Design the oil tank that closes the front of a vacuum pump and sheds its heat.

- Joint: flat face against the pump body on a 1 mm gasket; four M6 screws at x ±71.5, y 104 and -77.5 from the shaft axis.
- Inside: the pumping unit reaches 197 mm from the joint, within x ±56 and y -73 to 95.
- Contents: 1.3 l of oil at about 70 °C, with exhaust gas up to 0.5 bar over atmosphere.
- Four G3/4 ports, each with a flat-bottomed seat for an O-ring of up to 33 mm outside: outlet and filler facing up, level glass on the end at y 78, drain on the end as low as possible. Port faces on top at y 114.
- Outside room: 180 mm wide, 225 mm long, nothing below y -86.
- 3,000 a year, painted in the pump's colour.

A thin, finned shell in this number suits pressure die casting in A380. The walls are 3.5 to 4 mm. The cavity narrows toward the closed end, so its core draws out lengthwise, and the twelve fins a side thin from root to tip, so side slides can form them. The fins stand 15 mm out from the wall and add about 0.14 m² of cooling surface.

At 0.5 bar the end wall takes 125 × 187 × 0.05 = 1,169 N, or 292 N per screw. The flange is 6.4 mm thick, with 14 mm lugs at the screws that are cored to avoid thick lumps.

The top slopes down to about y 108 near the closed end. The two port bosses rise from there to 114, which keeps them short enough to cast soundly. The drain's bore ends level with the floor at that end, so little oil stays behind. Joint, port seats and threads are machined after casting.

CAD program (CadQuery, mm):

```python
"""Oil box."""

from math import radians, tan
import cadquery as cq

HALF, TOP, BOTTOM, CORNER = 81, 114, -86, 6
FLANGE_LOW = BOTTOM + 1  # stays 1 mm above the lowest level allowed
HOUSING_HALF = 77
PORT_X = 40
BOX_L = 202
BOX_HALF = 66
BOX_WALL = 3.5
BOX_TOP, BOX_BOTTOM = 113, -82
TRAY_LOW = 108
FLANGE_T, LUG_T, LUG_EDGE = 6.4, 14, 62
BOX_SCREWS = [(x, y) for x in (-71.5, 71.5) for y in (104, -77.5)]
LUG_CORES = {(s * x, y): d for s in (-1, 1) for x, y, d in ((72, 94, 7.5), (67, 110, 3.5), (71.5, -69.3, 5.5))}
FINS, FIN_TOP, FIN_PITCH, LAST_FIN_L = 12, 88, 14, 163
BOSS_Z = 179
END_BOSS = 8
GLASS_AT, DRAIN_AT = (0, 78), (0, -64)  # the window spans 1.1 to 1.6 l of oil, and the drain's sill is level with the floor
G34 = 26.44
PORT_DEPTH = 18
SEAT_D, SEAT_DEPTH = 33, 1.9


def slab(x0, x1, y0, y1, r):
    """A rounded rectangle by its edges."""
    return (
        cq.Sketch()
        .push([((x0 + x1) / 2, (y0 + y1) / 2)])
        .rect(x1 - x0, y1 - y0)
        .reset()
        .vertices()
        .fillet(r)
        .reset()
    )


def cone(d, height, draft, at, way=(0, 0, 1)):
    """A drafted boss or core pin that rises from its root diameter."""
    return cq.Solid.makeCone(d / 2, d / 2 - height * tan(radians(draft)), height, cq.Vector(*at), cq.Vector(*way))


def box_room():
    low, high = [
        slab(inset - BOX_HALF, BOX_HALF - inset, BOX_BOTTOM + inset, top - BOX_WALL, 3)
        for inset, top in ((BOX_WALL, BOX_TOP - 0.5), (BOX_WALL + 2.5, TRAY_LOW))
    ]
    return (
        cq.Workplane("XY")
        .placeSketch(low, high.moved(cq.Location(cq.Vector(0, 0, BOX_L - BOX_WALL))))
        .loft(ruled=True)
        .faces(">Z")
        .edges()
        .fillet(1)
    )


def box_casting():
    root = BOX_HALF - 3

    # tank with the sloping tray in its top
    tray = (
        cq.Workplane(cq.Plane((0, TRAY_LOW, BOX_L - BOX_WALL), (-1, 0, 0), (0, BOX_L, BOX_TOP - TRAY_LOW)))
        .placeSketch(slab(6 - BOX_HALF, BOX_HALF - 6, LUG_T + BOX_WALL - BOX_L, -1, 4))
        .extrude(12, taper=-4)
    )
    body = (
        cq.Workplane("XY", origin=(0, (BOX_TOP + BOX_BOTTOM) / 2, 0))
        .rect(2 * BOX_HALF, BOX_TOP - BOX_BOTTOM)
        .extrude(BOX_L, taper=0.55)
        .edges("not(|X or |Y)")
        .fillet(4)
        .cut(tray)
    )

    # cooling fins
    for k in range(FINS):
        y, length = FIN_TOP - k * FIN_PITCH, LAST_FIN_L if k == FINS - 1 else BOX_L
        side = [(root, y - 2.2), (HALF, y - 1.2), (HALF, y + 1.2), (root, y + (2.2 if k else 5))]
        outline = (
            cq.Workplane("XZ", origin=(0, TOP, 0))
            .placeSketch(slab(-HALF, HALF, FLANGE_T - 1, length, 5))
            .extrude(2 * TOP)
        )
        fin = (
            cq.Workplane("XY")
            .polyline(side + [(-px, py) for px, py in reversed(side)])
            .close()
            .extrude(length)
            .intersect(outline)
        )
        body = body.union(fin)
    body = (
        body.edges()
        .filter(
            lambda e: e.Length() > BOX_L / 2
            and root < abs(e.Center().x) < BOX_HALF
            and BOX_BOTTOM + 9 <= e.Center().y <= FIN_TOP + 9
        )
        .fillet(1)
    )

    # flange and its corner lugs
    flange = cq.Workplane("XY").placeSketch(slab(-HOUSING_HALF, HOUSING_HALF, FLANGE_LOW, TOP, CORNER)).extrude(FLANGE_T)
    corners = (
        slab(-HALF, HALF, FLANGE_LOW, TOP, CORNER)
        .rect(2 * LUG_EDGE, 3 * TOP, mode="s")
        .push([(0, FIN_TOP - (FINS - 1) * FIN_PITCH / 2)])
        .rect(2 * HALF, (FINS - 1) * FIN_PITCH, mode="s")
        .reset()
    )
    lugs = cq.Workplane("XY").placeSketch(corners).extrude(LUG_T)
    body = body.union(flange).union(lugs)

    # bosses
    for x in (-PORT_X, PORT_X):
        body = body.union(cone(44, TOP - TRAY_LOW + 2, 4, (x, TRAY_LOW - 2, BOSS_Z), (0, 1, 0)))
    for x, y in (GLASS_AT, DRAIN_AT):
        body = body.union(cone(39, END_BOSS, 4, (x, y, BOX_L)))
    for x in (-55, 55):
        body = body.union(cone(8, 5, 15, (x, BOX_BOTTOM + 2, BOSS_Z), (0, -1, 0)))

    body = body.cut(box_room())
    for (x, y), d in LUG_CORES.items():
        body = body.cut(cone(d, 10, 3, (x, y, 0)))
    return body


result = (
    box_casting()
    # screw holes
    .copyWorkplane(cq.Workplane("XY", origin=(0, 0, LUG_T)))
    .pushPoints(BOX_SCREWS)
    .hole(6.6, LUG_T)
    # top ports with ring seats
    .copyWorkplane(cq.Workplane("ZX", origin=(0, TOP, 0)))
    .pushPoints([(BOSS_Z, x) for x in (-PORT_X, PORT_X)])
    .cboreHole(G34, SEAT_D, SEAT_DEPTH, PORT_DEPTH)
    # end ports with ring seats
    .copyWorkplane(cq.Workplane("XY", origin=(0, 0, BOX_L + END_BOSS)))
    .pushPoints([GLASS_AT, DRAIN_AT])
    .cboreHole(G34, SEAT_D, SEAT_DEPTH, PORT_DEPTH)
)
```
